We need the rear wall of the riser, the steel box that carries the welding arm and the tilting positioner. Heights are from the floor, y from the centre plane.

- The base plate's top is at 25, the arm seat's underside at 1,202. The side walls' inner faces are at y ±200.
- The tilt motor enters from behind. It is 180 square, centred at 990, with a plug reaching down to 882.
- Its hatch takes M6 at y ±150, heights 910 and 1,166.
- A connector panel at 520 needs a 176 x 72 window and M4 on 194 x 78.
- A junction box takes M6 at y ±100, height 340.
- A grommet for a 60 hole sits at 100.
- M6 for the earth: y 110, height 810. M6 for a cable clip: y -27, height 780.

The overhung load pulls this wall upward with up to 22 kN. 40 a year.

The wall has to close a box, let a motor through and hold several small fittings. One flat plate of S235 does this, laser cut with its notch, window and 60 hole and welded in on its edges. It is 400 wide, 1,177 high and 12 thick, so the M4 and M6 threads are cut straight into it and no nuts are needed inside the box. Their core holes, 3.3 and 5, are too small to laser cleanly in 12 plate, and are drilled.

The motor's way in is a notch 260 wide, from 860 up to the top edge. That leaves 40 beside the motor on each side and 22 under its plug. The arm seat closes the notch from above and joins the two legs, so a bar across the top is not needed, though the motor would leave 122 for one. The notch has 20 radii at its lower corners.

Beside the notch two legs of 70 x 12 remain. Less the hatch's threads they have 1,536 mm², on which the full 22 kN gives 14 MPa, and S235 carries that easily. The hatch threads sit 20 from the notch's edge.

The part in build123d (millimetres):

```python
"""Riser back."""

from build123d import *

CLIPS_D = {"Cable clip": 35, "Harness clip": 28, "Lead clip": 18}  # each is the size of the bundle or conduit that it grips
CLIP_WALL = 2.8
CLIP_ARM = 9.5
RISER_TOP = 1230
RISER_XS, RISER_Y, RISER_T, RISER_SEAT_T = (-3020, -2480), 200, 12, 30
RISER_BASE = ((-3250, -2100), 400, 25)
RISER_HATCH = (260, 860, 1216)
TILT_Z, TILT_PLATE = 1100, 400
RISER_CLIP_Z = 780
PANEL_WINDOW = (176, 72, 11)
PANEL_SCREWS = (194, 78)
CLIP_RISES, CLIP_REACHES = ({clip: d / 2 + more for clip, d in CLIPS_D.items()} for more in (CLIP_WALL, CLIP_ARM))
CLIP_REACH = CLIP_REACHES["Cable clip"]
LOW = (Align.CENTER, Align.CENTER, Align.MIN)
CUT = Mode.SUBTRACT
CENTRE = ((0, 0),)
SIDE = Plane.YZ


def corners(w, h, centre=(0, 0)):
    return [(centre[0] + a * w / 2, centre[1] + b * h / 2) for a in (-1, 1) for b in (-1, 1)]


def block(xs, ys, zs, mode=Mode.ADD):
    with Locations((min(xs), min(ys), min(zs))):
        Box(*(abs(b - a) for a, b in (xs, ys, zs)), align=Align.MIN, mode=mode)


def disc(d, zs, at=CENTRE, on=Plane.XY, mode=Mode.ADD):
    with Locations(*[on.location * Pos(x, y, min(zs)) for x, y in at]):
        Cylinder(d / 2, abs(zs[1] - zs[0]), align=LOW, mode=mode)


def bore(d, zs, at=CENTRE, on=Plane.XY):
    disc(d, zs, at, on, CUT)


def slab(sketch, zs, on=Plane.XY, mode=Mode.ADD, taper=0):
    extrude(on.offset(zs[0]) * sketch, amount=abs(zs[1] - zs[0]), dir=on.z_dir * (1 if zs[1] > zs[0] else -1), taper=taper, mode=mode)


def oblong(w, h, radius=0, at=CENTRE):
    with BuildSketch(mode=Mode.PRIVATE) as s:
        with Locations(*at):
            RectangleRounded(w, h, radius) if radius else Rectangle(w, h)
    return s.sketch


SUNK = (3, 2)  # the second is how far the arm's foot is sunk below the top of the arm seat
RISER_SEAT_Z = RISER_TOP + SUNK[1] - RISER_SEAT_T
HATCH_SCREWS = corners(RISER_HATCH[0] + 40, RISER_HATCH[2] - RISER_HATCH[1] - 100, (0, (RISER_HATCH[1] + RISER_HATCH[2]) / 2))
RISER_EARTH, RISER_PORT_Z, RISER_PORT_D = (110, 810), 100, 60
RISER_PANEL = Plane((RISER_XS[0], 0, 520), (0, -1, 0), (-1, 0, 0))
JUNCTION_SEAT, JUNCTION_SCREWS = Plane((RISER_XS[0], 0, 340), (0, -1, 0), (-1, 0, 0)), ((-100, 0), (100, 0))
rear = True

with BuildPart() as p:
    block((0, RISER_T), (-RISER_Y, RISER_Y), (RISER_BASE[2], RISER_SEAT_Z if rear else TILT_Z - TILT_PLATE / 2))
    if rear:  # the tilt motor goes in through the hatch
        width, low, top = RISER_HATCH
        slab(oblong(width, 2 * (top - low), 20, [(0, top)]), (0, RISER_T), SIDE, CUT)
        bore(6, (0, RISER_T), [*HATCH_SCREWS, RISER_EARTH, (-CLIP_REACH, RISER_CLIP_Z)], SIDE)
        bore(RISER_PORT_D, (0, RISER_T), [(0, RISER_PORT_Z)], SIDE)
        slab(oblong(*PANEL_WINDOW, [(0, RISER_PANEL.origin.Z)]), (0, RISER_T), SIDE, CUT)
        bore(4, (0, RISER_T), corners(*PANEL_SCREWS, (0, RISER_PANEL.origin.Z)), SIDE)
        bore(6, (0, RISER_T), [(y, JUNCTION_SEAT.origin.Z) for y, _ in JUNCTION_SCREWS], SIDE)

result = p.part
```
